- Rotor of a car's rear disc brake, clamped between axle flange and wheel; 1,200 a year.
- Datum: the flange's face. The flange is 149.9 mm across, with five 1/2 in studs on a 114.3 mm circle and a spigot for a 67.1 mm bore.
- The pads' mid-plane lies 50.3 mm inboard of the datum. Linings sweep radii from 87 to 139 mm, and their faces stand 21.1 mm apart when released.
- The caliper's throat leaves 141.7 mm of radius at the rim. Its outboard housing comes within 84.4 mm of the axle's centre.
- Each pad presses with 13.5 kN; torque 1,240 N m.
- Six successive stops put in 116 kJ each. The bulk stays below 400 °C.
- It turns either way, in rain and salt.

Heat sets the iron. The ring's two 6.3 mm cheeks and its vanes weigh 4.2 kg, so each stop adds 116 / (4.2 × 0.5) = 55 K and six reach about 350 °C without any cooling.

Grey iron is sand cast round one core, then turned, drilled, slotted, ground, balanced by a cut on its rim and zinc plated. The 36 vanes are 6 mm thick so that they feed the inboard cheek while it freezes. They run radially, so direction doesn't matter.

The hat is 152.4 mm inside, 1.25 mm clear of the flange all round. Its 5.3 mm wall carries the torque at only 6 MPa: 1,240,000 / (2π × 78.9² × 5.3). Outside it measures 163 mm, 2.9 mm short of the caliper.

The 36 cross holes of 4.8 mm each open into a vent, between vanes. The slots are 1 mm deep and leave 5.3 mm of cheek. At 279.4 mm across, the rim clears the throat by 2 mm.

CAD program (CadQuery, mm):

```python
"""Rotor. Z is the axle, outboard up; z = 0 is the middle of the ring, and the flange's face lies at z = 50.3.
The balancing cut on its rim is left off."""

from math import cos, radians, sin, tan
import cadquery as cq

ROTOR_R, HAT_R, HAT_Z, ROTOR_EDGE = 139.7, 81.5, 57.3, 0.8
PILOT_R = 67.1 / 2  # the 67.1 centre bore of 5 x 114.3 hubs; an axle with the 61.7 spigot takes a centring ring
FACE_Z = 10.3  # half the ring's thickness
COLLAR_R, COLLAR_H, FOOT_R = 84.5, 1, 1.2
FLANGE_Z, HAT_IN_R, EYE_R, PILOT_LEAD = 50.3, 76.2, 85, 3  # seat and room for a 149.9 mm axle flange
VENTS, VENT_H, VANE_T, VENT_FILLET = 36, 8, 6, 2.5  # the vanes feed the inboard cheek while it freezes
STUDS, STUD_CIRCLE, STUD_HOLE = 5, 114.3, 13.5  # for 1/2 in wheel studs
ROWS, ROW_RADII, CROSS_HOLE, HOLE_EDGE = 12, (101.6, 114.3, 127), 4.8, 0.3
SLOT_SETS, SLOT_BALL, SLOT_DEPTH = 4, 6, 1
SLOTS = [((100.5, 18.5), (113, 28)), ((107.5, 49.5), (120.5, 58)), ((114, 83.5), (128, 91.5))]  # ends: radius, angle


def polar(radius, angle):
    return radius * cos(radians(angle)), radius * sin(radians(angle))


def make_vent():
    """One air passage between two vanes, along X."""
    inner, outer = [(x, x * tan(radians(180 / VENTS)) - VANE_T / 2) for x in (EYE_R - 5, ROTOR_R + 6)]
    return (
        cq.Workplane("XY", origin=(0, 0, -VENT_H / 2))
        .polyline([(inner[0], -inner[1]), (outer[0], -outer[1]), outer, inner])
        .close()
        .extrude(VENT_H)
        .edges("not (|Y or |Z)")
        .fillet(VENT_FILLET)
        .val()
    )


def cross_holes():
    """Slanted rows; each hole lies one vent further round than the last."""
    return [polar(r, 360 * row / ROWS + 360 * k / VENTS) for row in range(ROWS) for k, r in enumerate(ROW_RADII)]


def stud_holes():
    return [polar(STUD_CIRCLE / 2, 90 + 360 * k / STUDS) for k in range(STUDS)]


def make_slot(start, end):
    """The sweep of a ball mill between two points."""
    length, r = (end - start).Length, SLOT_BALL / 2
    x, y = polar(r, 45)
    return (
        cq.Workplane(cq.Plane(origin=start, xDir=end - start, normal=(0, 0, 1)))
        .moveTo(-r, 0)
        .threePointArc((-x, y), (0, r))
        .lineTo(length, r)
        .threePointArc((length + x, y), (length + r, 0))
        .close()
        .revolve(360, (0, 0, 0), (1, 0, 0))
        .val()
    )


vent, collar_z = make_vent(), FACE_Z + COLLAR_H
ball_z = FACE_Z + SLOT_BALL / 2 - SLOT_DEPTH
slots = [make_slot(cq.Vector(*polar(*a), z), cq.Vector(*polar(*b), z)) for a, b in SLOTS for z in (ball_z, -ball_z)]

section = [
    (PILOT_R + ROTOR_EDGE, HAT_Z), (PILOT_R, HAT_Z - ROTOR_EDGE),
    (PILOT_R, FLANGE_Z + PILOT_LEAD), (PILOT_R + PILOT_LEAD, FLANGE_Z), (HAT_IN_R, FLANGE_Z),
    (HAT_IN_R, VENT_H / 2), (EYE_R, VENT_H / 2),
    (EYE_R, -FACE_Z + ROTOR_EDGE), (EYE_R + ROTOR_EDGE, -FACE_Z),
    (ROTOR_R - ROTOR_EDGE, -FACE_Z), (ROTOR_R, -FACE_Z + ROTOR_EDGE),
    (ROTOR_R, FACE_Z - ROTOR_EDGE), (ROTOR_R - ROTOR_EDGE, FACE_Z),
    (COLLAR_R + COLLAR_H, FACE_Z), (COLLAR_R, collar_z), (HAT_R, collar_z),
    (HAT_R, HAT_Z - ROTOR_EDGE), (HAT_R - ROTOR_EDGE, HAT_Z),
]
feet = [(HAT_R, collar_z), (HAT_IN_R, FLANGE_Z)]
rotor = (
    cq.Workplane("XZ")
    .polyline(section)
    .close()
    .revolve(360, (0, 0, 0), (0, 1, 0))
    .edges("%CIRCLE")
    .filter(lambda e: any(abs(e.radius() - r) < 0.01 and abs(e.Center().z - z) < 0.01 for r, z in feet))
    .fillet(FOOT_R)
)
rotor = rotor.cut(cq.Workplane("XY").polarArray(0, 0, 360, VENTS).eachpoint(vent))
for slot in slots:
    rotor = rotor.cut(cq.Workplane("XY").polarArray(0, 0, 360, SLOT_SETS).eachpoint(slot))

rotor = (
    rotor.copyWorkplane(cq.Workplane("XY", origin=(0, 0, FACE_Z)))
    .pushPoints(cross_holes())
    .cskHole(CROSS_HOLE, CROSS_HOLE + 2 * HOLE_EDGE, 90, FACE_Z)
    .copyWorkplane(cq.Workplane("YX", origin=(0, 0, -FACE_Z)))
    .pushPoints([(y, x) for x, y in cross_holes()])
    .cskHole(CROSS_HOLE, CROSS_HOLE + 2 * HOLE_EDGE, 90, FACE_Z)
    .copyWorkplane(cq.Workplane("XY", origin=(0, 0, HAT_Z)))
    .pushPoints(stud_holes())
    .cskHole(STUD_HOLE, STUD_HOLE + 2 * HOLE_EDGE, 90, HAT_Z - FLANGE_Z + 1)
)

result = rotor
```
